Design the hollow shaft that turns two opposed racks' travel into rotation in a pneumatic table. Heights are from the housing's underside.

- Racks: module 0.8, 20 degrees, reference lines 6.0 mm from the axis, tooth tips at 5.2, centred at height 15.5. An 18.6 mm stroke must give 190 degrees.
- Lower bearing: 8 mm bore, height 2.5 to 7.5. The shaft is lowered into it, past the racks, and must slide in.
- Upper bearing: 20 mm bore, height 32 to 39. It locates the shaft; the table clamps its inner ring from above.
- Table: 20 mm register with its floor at 42.3; six M2.5 screws at radius 6, ending at 37.5; between two, a 2 mm timing pin at radius 7.5.
- Room: 16.5 mm diameter up to height 30, then 27. Two fixed M3 bolts, put in after the shaft, cross at height 27, centred 8.25 mm either side of the axis.
- A 4 mm tube passes through.

Each rack pushes with 177 N. Against an end stop both push the same way, and with the table loads the lower bearing carries 340 N. Volume: 3,000 a year.

The stroke and angle fix the pitch radius: 18.6 mm over 190 degrees is 5.6 mm, or 14 teeth of module 0.8. A profile shift of 0.5 puts the racks' reference lines at 6.0 mm and avoids undercut. Tips at 13.4 mm keep a 0.36 mm land.

42CrMo4 is turned and hobbed; the teeth are induction hardened and the journals ground. The teeth end at height 19, which leaves 12.5 mm below the shoulder's rim for the hob to run out. The shoulder is coned underneath for the same reason.

The neck is 9.8 mm in diameter, so it passes the rack tips with 0.3 mm to spare. Chamfered tooth ends help the shaft slide into mesh. The lower journal is 7.99 mm, a sliding fit; the upper is 20.01, a press fit.

With a 5 mm bore, the neck is the weakest section near the teeth, with a modulus of 86 mm³. Bending by 340 N x 10.5 mm gives about 41 MPa.

The part in CadQuery (millimetres):

```python
"""Pinion. Heights are those above the body's underside."""

from math import acos, cos, pi, radians, sin, tan
import cadquery as cq

M2_5 = (2.5, 0.45, 2.05)
BREAK = 0.3  # chamfer on the shaft's two ends
PIN_D = 2
PIN_DEPTH = 3.6
MODULE, TEETH, SHIFT, PRESSURE_ANGLE, BACKLASH = 0.8, 14, 0.5, 20, 0.06  # the backlash comes off pinion and rack alike
ADDENDUM = 0.7
TOOTH_LEAD = 0.5
GEAR_LOW, GEAR_HIGH = 10.5, 19  # leaves 12.5 under the shoulder's rim for the hob to run out
PITCH_R = MODULE * TEETH / 2
DATUM_R = PITCH_R + SHIFT * MODULE
TIP_R, ROOT_R = DATUM_R + ADDENDUM, DATUM_R - 1.25 * MODULE
UPPER, LOWER = (20, 32, 7, 23.8), (8, 16, 5, 10.6)  # 6804 locates the shaft; 688 floats, and its rubber seals shut the gear chamber
UPPER_Z, LOWER_Z = 32, 2.5
UPPER_TOP, LOWER_TOP = UPPER_Z + UPPER[2], LOWER_Z + LOWER[2]
NECK_Z = LOWER_TOP + 0.5
LOWER_JOURNAL_D = LOWER[0] - 0.01
UPPER_JOURNAL_D, SPIGOT_D = UPPER[0] + 0.01, UPPER[0] - 0.02  # k5, and a slip fit in the table
HOLLOW_D, NECK_D, NECK_R, HEAD_Z, HEAD_THREAD, PIN_R = 5, 9.8, 1, 42, 5.5, 7.5
SHOULDER_D, SHOULDER_Z, SHOULDER_RIM, SHOULDER_FOOT_D = 22, 30.5, 0.5, 19  # coned underneath, clear of the hob
TABLE_SCREWS = (6, 6, 30)  # radius, count, first angle


def drill_depth(thread, depth):
    """A tap needs room under its tip."""
    return round(depth + 1.6 * thread[1], 1)


def drilled(d, depth):
    """A hole down from z = 0 with a 118 degree point."""
    return (
        cq.Workplane("XZ")
        .polyline([(0, 0), (d / 2, 0), (d / 2, -depth), (0, -depth - d / 2 / tan(radians(59)))])
        .close()
        .revolve(360, (0, 0), (0, 1))
    )


def tapped(thread, depth):
    return (
        cq.Workplane("XY")
        .circle(thread[0] / 2)
        .extrude(-depth)
        .union(drilled(thread[2], drill_depth(thread, depth)))
    )


def flank_point(r, side, middle):
    """The point at radius r on the involute of a tooth that points along the angle middle."""
    alpha = radians(PRESSURE_ANGLE)
    roll = acos(min(1, PITCH_R * cos(alpha) / r))
    half = (MODULE * (pi / 2 + 2 * SHIFT * tan(alpha)) - BACKLASH) / (2 * PITCH_R) + tan(alpha) - alpha - tan(roll) + roll
    angle = radians(middle) + side * half
    return r * cos(angle), r * sin(angle)


pitch_angle = 360 / TEETH
gear = cq.Workplane("XY", origin=(0, 0, GEAR_LOW)).moveTo(*flank_point(ROOT_R, -1, 90))
for i in range(TEETH):
    middle = 90 + i * pitch_angle
    tip, gap = radians(middle), radians(middle + pitch_angle / 2)
    gear = (
        gear.threePointArc(flank_point(DATUM_R, -1, middle), flank_point(TIP_R, -1, middle))
        .threePointArc((TIP_R * cos(tip), TIP_R * sin(tip)), flank_point(TIP_R, 1, middle))
        .threePointArc(flank_point(DATUM_R, 1, middle), flank_point(ROOT_R, 1, middle))
        .threePointArc((ROOT_R * cos(gap), ROOT_R * sin(gap)), flank_point(ROOT_R, -1, middle + pitch_angle))
    )
lead = cq.Solid.makeCone(TIP_R - TOOTH_LEAD, TIP_R - TOOTH_LEAD + HEAD_Z, HEAD_Z, cq.Vector(0, 0, GEAR_LOW))
gear = gear.close().extrude(GEAR_HIGH - GEAR_LOW).intersect(cq.Workplane(obj=lead))

shaft = (
    cq.Workplane("XZ")
    .polyline([
        (0, LOWER_Z),
        (LOWER_JOURNAL_D / 2 - BREAK, LOWER_Z),
        (LOWER_JOURNAL_D / 2, LOWER_Z + BREAK),
        (LOWER_JOURNAL_D / 2, NECK_Z),
        (NECK_D / 2, NECK_Z),
        (NECK_D / 2, SHOULDER_Z),
        (SHOULDER_FOOT_D / 2, SHOULDER_Z),
        (SHOULDER_D / 2, UPPER_Z - SHOULDER_RIM),
        (SHOULDER_D / 2, UPPER_Z),
        (UPPER_JOURNAL_D / 2, UPPER_Z),
        (UPPER_JOURNAL_D / 2, UPPER_TOP),
        (SPIGOT_D / 2, UPPER_TOP),
        (SPIGOT_D / 2, HEAD_Z - BREAK),
        (SPIGOT_D / 2 - BREAK, HEAD_Z),
        (0, HEAD_Z),
    ])
    .close()
    .revolve(360, (0, 0), (0, 1))
    .edges(cq.selectors.BoxSelector(
        (-NECK_D / 2 - 0.1, -NECK_D / 2 - 0.1, SHOULDER_Z - 0.1),
        (NECK_D / 2 + 0.1, NECK_D / 2 + 0.1, SHOULDER_Z + 0.1),
        boundingbox=True,
    ))
    .fillet(NECK_R)
)

screw_radius, screw_count, screw_angle = TABLE_SCREWS
screw_hole = tapped(M2_5, HEAD_THREAD).val()
screw_holes = (
    cq.Workplane("XY", origin=(0, 0, HEAD_Z))
    .polarArray(screw_radius, screw_angle, 360, screw_count)
    .eachpoint(lambda loc: screw_hole.moved(loc), True)
)

result = (
    shaft.union(gear)
    .faces(">Z")
    .workplane(origin=(0, 0, HEAD_Z))
    .hole(HOLLOW_D)
    .cut(screw_holes)
    .cut(drilled(PIN_D, PIN_DEPTH).translate((PIN_R, 0, HEAD_Z)))
)
```
